Job: keep a magnetic pole ring 2 mm away from a ball bearing inside a vacuum feedthrough, without leading flux into the bearing.

From the bearing's side face, z = 0:
- Bearing outer ring: 42 to 47 diameter. Everything inside 42 turns or is a shield, and must not be touched.
- Pole ring: face at z = 2, from 33.2 to 46.99 diameter. It has an O-ring groove in its outside.
- Both sit in a housing bore of 47.01.

The pole pushes toward the bearing with up to 209 N. The space round this part and the pole's groove must pump out freely to 1e-8 mbar. Temperature reaches 90 °C. Two go in each unit, so 600 a year.

304 is nonmagnetic and needs no coating in vacuum. A plain ring parted from pipe wastes little steel.

The inside is 43, so the ring touches only the bearing's outer ring. The outside is 46.9, which drops into the bore with about 0.05 all round. At 2 thick it fills the distance asked for. Its notched face has about 263 mm², so 209 N presses with less than 1 MPa, even allowing for the neighbours' edge chamfers.

A slot 3 wide and 0.5 deep, milled straight across one face, makes two notches in one pass. They join the gap round the outside, and through it the pole's groove, to the open middle. Both faces are ground, so that the pole sits square to the bearing.

The model, in FreeCAD:

```python
"""Spacer."""

import FreeCAD as App
import Part
from FreeCAD import Vector

BODY_D = 63
RECESS_D = 43
BEARING_OD = 47
SPACER_T, SPACER_OD = 2, BEARING_OD - 0.1
VENT_W, VENT_H = 3, 0.5  # notches that vent the spacer's outside and the pole's groove

spacer = Part.makeCylinder(SPACER_OD / 2, SPACER_T)
spacer = spacer.cut(Part.makeCylinder(RECESS_D / 2, SPACER_T))

vent = Part.makeBox(BODY_D, VENT_W, VENT_H, Vector(-BODY_D / 2, -VENT_W / 2, SPACER_T - VENT_H))
spacer = spacer.cut(vent)

result = spacer
Part.show(result)
```
